On the outside of a concrete substation, this plate is the point where the site's earth conductor is connected to the earth strip inside. An M12 bolt, 30 mm above floor level, runs from outside through the plate, a 13.5 mm hole in 80 mm of concrete and the inner strip to a nut; the conductor's lug, with a 13 mm hole, goes under the bolt's head. The plate must stay on the floor casting, whose joint with the wall above lies 30 mm over the bolt's centre, it stands in rain and frost down to -45 °C, and 240 are needed a year.

The lug needs a flat metal seat, and the concrete needs protection from the bolt. A piece of 40 x 5 mm flat bar gives both; it is sawn to 80 mm and drilled once.

- Without the plate, the bolt would clamp the lug against rough concrete. The 40 mm square of steel round the bolt spreads the pull over at most 1457 mm², which is 0.7 N/mm² for each kilonewton.
- The 13.5 mm hole matches the one in the concrete, so the bolt passes both without force.
- The plate reaches 20 mm above the bolt, which keeps it 10 mm below the joint with the wall. It runs 60 mm down.
- Mild steel rusts outdoors, so the plate is painted. Its contact faces stay bare, since paint would creep under the bolt's pull and slacken the joint. It would not insulate the lug, whose current passes straight into the bolt's head. The bare faces are greased when the bolt is fitted, to keep rust off them.

The model, in build123d:

```python
"""Earth terminal. The origin is the bolt's centre on the concrete's face, 30 above the floor; Z is up, and the outside lies toward -Y."""

from build123d import *

ON_BASE = (Align.CENTER, Align.CENTER, Align.MIN)
CUT = Mode.SUBTRACT
Y = Vector(0, 1, 0)


def span(size, middle=0):
    return middle - size / 2, middle + size / 2


CLEAR = {5: 5.5, 6: 6.6, 8: 9, 10: 11, 12: 13.5, 16: 17.5, 42: 43}
EARTH_W = 40
EARTH_T = 5
TERMINAL_L = 80


def block(xs, ys, zs, mode=Mode.ADD):
    """A box between the given faces, on the piece that is being built."""
    with Locations((min(xs), min(ys), min(zs))):
        Box(*(abs(b - a) for a, b in (xs, ys, zs)), align=Align.MIN, mode=mode)


def boss(points, way, d, length, mode=Mode.ADD):
    """Round bosses that start at the points, on the piece that is being built."""
    with Locations(*[Plane(p, z_dir=way).location for p in points]):
        Cylinder(d / 2, length, align=ON_BASE, mode=mode)


def drill(points, way, d, depth):
    boss(points, way, d, depth, CUT)


with BuildPart() as piece:
    block(span(EARTH_W), (-EARTH_T, 0), (EARTH_W / 2 - TERMINAL_L, EARTH_W / 2))
    drill([(0, 0, 0)], -Y, CLEAR[12], EARTH_T)

result = piece.part
```
